Needed: the rear cross strip of a hobby-size tracked chassis, 50 a year. It ties the left and right side frames to the hitch plate. The datum is the line through its two screws, on the vehicle's centre line.

- The hitch plate, 3 mm steel, is welded on top. There it is two prongs, each from 12 to 21 mm off centre, running from 49 mm behind the screws to 12 mm ahead.
- Two M6 screws, 69 mm to each side, go down into saddles 23 mm long fore and aft.
- Each side frame is already located by a close hole 160 mm further forward. That distance varies by some tenths of a millimetre from welding.
- Each screw pushes up with 78 N, and the wheels outside it add up to 2.6 N m a side.
- Wheels turn 86.5 mm off centre.
- Used outdoors in the damp.

Since the front holes already locate the side frames, round holes here would fight them. The strip has slots instead, 6.4 mm wide with 1.5 mm between their end centres, running fore and aft. They give the M6 screws 0.95 mm each way, and 0.85 mm once painted.

The strip bends most at the prongs' outer edge, 48 mm inside the screw: 78 x 48 + 2,600 = 6,344 N mm. At 42 x 2 mm its modulus is 28 mm³ and the stress 227 MPa, against 355 MPa for S355. A 25 mm wide strip of the same sheet would reach 380 MPa and bend.

The extra width lies behind the screws. The front edge is 12 mm ahead of them, flush with the prongs' ends, and just covers the saddle. The blank is 161 mm long, laser cut and left flat, and clears the wheels by 6 mm.

Bare S355 would rust in the damp. Once the strip is welded to the hitch plate, both are cleaned of scale, primed and painted, about 0.1 mm thick on each face. That leaves the slots 6.2 mm wide, and the M6 screws still pass. The paint hardens fully before the side frames are screwed on, or it would creep under the screw heads and slacken them.

CAD program (CadQuery, mm):

```python
"""Rear crossmember.

The origin is the middle of the blank's underside, 9 mm behind the line through the screws; +X is forward and Z is up.
"""

import cadquery as cq

CLEAR = {2.5: 2.7, 3: 3.2, 4: 4.5, 5: 5.5, 6: 6.4}
PLATE = 2  # S355, painted once it is welded to the hitch plate; all sizes are before paint
CROSS_SPAN = 161
REAR_CROSS_X, REAR_CROSS_W, REAR_BOLT_X = -75, 42, -66
REAR_SLOT = 1.5  # each side frame is located by a hole in front and a slot behind
BEAM_Y = 69
width = REAR_CROSS_W
thickness = PLATE
bolt_x = REAR_BOLT_X - REAR_CROSS_X
slot = REAR_SLOT

strip = (
    cq.Workplane("XY")
    .rect(width, CROSS_SPAN)
    .extrude(thickness)
    .edges("|Z")
    .fillet(1)
)

holes = cq.Workplane("XY").pushPoints([(bolt_x, BEAM_Y), (bolt_x, -BEAM_Y)])
if slot:
    holes = holes.slot2D(slot + CLEAR[6], CLEAR[6])
else:
    holes = holes.circle(CLEAR[6] / 2)

result = strip.cut(holes.extrude(thickness))
```
